Shield the end of a quadcopter's 4 mm thick metal arm against knocks and landings. Datum: motor axis at the arm's underside, x outward, sizes in mm.
- The arm end's outline is drawn tangent to these circles in turn: (-7, -8.6) hollow R6; (10.4, -10.4) R2.8; (8.6, 0) hollow R1.6; (10.4, 10.4) R2.8; (-1.2, 9.2) hollow R3; (-3.8, 3.8) R2.8; (-8.4, 4.2) hollow R1.6. The arm runs on toward -x, about 5.3 wide.
- Three M2 motor screws come from below at radius 4.5, at -45, 45 and 135 degrees. Each seats on a steel sleeve 3 across and 1.7 long, which must stay in the guard when it is off the arm.
- Knocks reach 200 N.
- It is pushed on by hand from below.
- Grass and dust; 6,000 a year.

TPU takes knocks that would crack a hard plastic, and at 6,000 a year a mould suits this curved shape. The guard is a tray: a floor under the arm and a wall up its edge to the full 4 mm.

The floor is 1.7 mm, level with the sleeves, so the screws clamp steel and don't crush the plastic. The sleeve holes are 2.8 mm for a 3 mm sleeve, which keeps the sleeves in place in a loose guard. Between them the floor stays closed and keeps dirt from the motor's underside.

A flat floor alone wouldn't cushion a landing on flat ground: the screws' button heads, 3.6 mm across and 1.3 mm high, stand below the floor and would strike first. So the floor has a TPU collar round each head, 2 mm high, 4.2 mm inside and 7 mm outside, which stands 0.7 mm beyond the head and so has room to give. The three collars run into each other and set about 70 mm² on the ground. 200 N spread over them is 2.9 MPa, which squeezes even a soft TPU, with a modulus of 20 MPa, by about 14% or 0.3 mm, so the heads stay clear.

The wall is 1.1 mm at its foot and follows the arm with 0.05 mm of play. Its faces lean 0.6 degrees to leave the mould, and a small bevel inside the rim guides the arm in. The tray ends 9.3 mm inboard of the motor axis, open where the arm runs on.

CAD program (FreeCAD, mm):

```python
"""Guard A. For the rear left and front right arms.

The origin is on the motor axis at the underside of the guard's floor, 1.7 below the arm's underside.
"""

import math
import FreeCAD as App
import Part
from FreeCAD import Vector

GUARD_FLOOR, GUARD_WALL, GUARD_PLAY, GUARD_REACH, GUARD_LEAD = 1.7, 1.1, 0.05, 9.3, 0.3
LIMITER_D, LIMITER_GRIP = 3, 0.2  # steel sleeves in the guards, on which the motor screws seat
COLLAR_H, COLLAR_BORE, COLLAR_D = 2, 4.2, 7  # collars under the floor, which land before the 1.3 mm high screw heads
ARM_T = 4
PAD_LOBE = 10.4
PAD_LOBE_R = 2.8
FOOT_PCD = 9
FOOT_SCREWS = (-45, 45, 135)


def polar(r, angle):
    return r * math.cos(math.radians(angle)), r * math.sin(math.radians(angle))


def belt(circles, grow=0.0, z=0.0):
    """The wire of a belt laid anticlockwise round circles (x, y, r) at height z; a negative r is a hollow corner."""
    circles = [(x, y, r + grow) for x, y, r in circles]
    on = lambda c, way: Vector(c[0] + c[2] * math.sin(way), c[1] - c[2] * math.cos(way), z)
    pairs = list(zip(circles, circles[1:] + circles[:1]))
    ways = [math.atan2(b[1] - a[1], b[0] - a[0]) - math.asin(max(-1, min(1, round((b[2] - a[2]) / math.dist(a[:2], b[:2]), 12)))) for a, b in pairs]
    edges = []
    for (a, b), come, go in zip(pairs, ways[-1:] + ways, ways):
        sweep = (go - come) % math.tau if a[2] > 0 else -((come - go) % math.tau)
        if a[2]:
            edges.append(Part.Arc(on(a, come), on(a, come + sweep / 2), on(a, go)).toShape())
        if (on(a, go) - on(b, go)).Length > 1e-4:
            edges.append(Part.makeLine(on(a, go), on(b, go)))
    return Part.Wire(edges)


PAD = [(-7, -8.6, -6), (PAD_LOBE, -PAD_LOBE, PAD_LOBE_R), (8.6, 0, -1.6), (PAD_LOBE, PAD_LOBE, PAD_LOBE_R), (-1.2, 9.2, -3), (-3.8, 3.8, 2.8), (-8.4, 4.2, -1.6)]


def guard_outline(grow, z):
    """The arm's pad, grown, with a stub of its strut."""
    return belt([(-20, 0, 2.6), *PAD], grow, z)


def drafted(grow, z, height, taper):
    """The guard's outline raised from z, drawn in by the taper in degrees."""
    top = grow - height * math.tan(math.radians(taper))
    return Part.makeLoft([guard_outline(grow, z), guard_outline(top, z + height)], True, True)


height = GUARD_FLOOR + ARM_T
guard = drafted(GUARD_PLAY + GUARD_WALL, 0, height, 0.6)
guard = guard.cut(drafted(GUARD_PLAY, GUARD_FLOOR, ARM_T, -0.6))
guard = guard.cut(drafted(GUARD_PLAY, height - 2 * GUARD_LEAD, 2 * GUARD_LEAD, -math.degrees(math.atan(0.5))))

# the strut's end, cut off at a slight lean
stub = Part.makeBox(40, 40, 40, Vector(-GUARD_REACH - 40, -20, -20))
stub.rotate(Vector(-GUARD_REACH, 0, 0), Vector(0, 1, 0), math.degrees(math.atan(0.02)))
guard = guard.cut(stub)

lean = COLLAR_H * math.tan(math.radians(0.6))  # the collars leave the mould downward
collars, holes = [], []
for angle in FOOT_SCREWS:
    foot = Vector(*polar(FOOT_PCD / 2, angle), -COLLAR_H)
    collars.append(Part.makeCone(COLLAR_D / 2 - lean, COLLAR_D / 2, COLLAR_H, foot))
    holes.append(Part.makeCone(COLLAR_BORE / 2 + lean, COLLAR_BORE / 2, COLLAR_H, foot))
    holes.append(Part.makeCylinder((LIMITER_D - LIMITER_GRIP) / 2, COLLAR_H + height, foot))
guard = guard.multiFuse(collars).removeSplitter()
for hole in holes:
    guard = guard.cut(hole)

result = guard
Part.show(result)
```
